The toothed belts in a walking robot's legs are tensioned by a ball bearing of 12 × 24 × 10 mm that presses on the belt's back, and this part carries that bearing and sets its position. It stands on a 5 mm aluminium plate with one M4 thread through it; the belt's middle runs 8.75 mm above the plate, and the bearing's centre has to shift by at least 5 mm in all. Allow for 200 N from the belt, and for a fitter who adjusts it with ordinary hand tools from the open side; four a year.

A slotted bracket would need a guide and a second screw. An eccentric needs only the one thread: with the M4 hole 2.8 mm off centre, half a turn moves the bearing 5.6 mm.

I turn it from bar, 20 mm high. A collar of 15 mm diameter and 3.75 mm height lifts the bearing so that its middle meets the belt's, and the 12.01 mm journal holds the inner ring by a light press. The journal ends 6.25 mm above the bearing, so the screw head clamps the eccentric and stays clear of the rings.

Two flats, 10 mm apart, are milled on the journal above the bearing, one on each side of the hole, for a spanner, which holds the tension while the screw is tightened. On the collar they would miss the need for ordinary tools: the bearing leaves only 3.75 mm over the plate, and a common 13 mm spanner is 5 to 6 mm thick. Above the bearing the flats are 6.25 mm high, and a common 10 mm spanner, about 5 mm thick, goes on from the open side. The screw is an M4 × 25: 20 mm of it pass through the eccentric and 5 mm fill the plate's thread. The belt's 200 N at 2.8 mm makes only 0.56 N m for the clamped joint to hold. Between hole and journal the wall thins to 0.95 mm. That is why I choose stainless steel over aluminium.

CAD program (CadQuery, mm):

```python
"""Idler eccentric. A spanner on its flats swings the idler into the back of the belt; its screw locks it."""

import cadquery as cq

TIGHT = 0.01  # k5 and N7 on the seats of pressed bearing rings
CLEARANCE = {3: 3.4, 4: 4.5, 5: 5.5, 6: 6.6}
BARREL_HALF = 28
FORK_HALF = BARREL_HALF + 1
BELT_PLATE_T = 5
BELT_PLATE_Y = FORK_HALF + BELT_PLATE_T
PITCH_BELT_Z = 42.75
IDLER_BEARING, IDLER_THROW, IDLER_COLLAR, IDLER_FLATS, IDLER_H = (12, 24, 10), 2.8, 15, 10, 20

IDLER_BEARING_Z = PITCH_BELT_Z - BELT_PLATE_Y - IDLER_BEARING[2] / 2

journal, seat = IDLER_BEARING[0] + TIGHT, IDLER_BEARING_Z

# flats above the bearing, where a common spanner goes on
flat_z = seat + IDLER_BEARING[2]
flat_depth = IDLER_COLLAR - IDLER_FLATS / 2
flat_y = (IDLER_COLLAR + IDLER_FLATS / 2) / 2
flats = (
    cq.Workplane("XY", origin=(0, 0, flat_z))
    .pushPoints([(0, -flat_y), (0, flat_y)])
    .rect(2 * IDLER_COLLAR, flat_depth)
    .extrude(IDLER_H - flat_z)
)

eccentric = (
    cq.Workplane("XY")
    .circle(IDLER_COLLAR / 2)
    .extrude(seat)
    .faces(">Z")
    .workplane()
    .circle(journal / 2)
    .extrude(IDLER_H - seat)
    .faces(">Z")
    .edges()
    .chamfer(0.3)
    .cut(flats)
    .faces(">Z")
    .workplane(origin=(IDLER_THROW, 0, IDLER_H))
    .hole(CLEARANCE[4])
)

result = eccentric
```
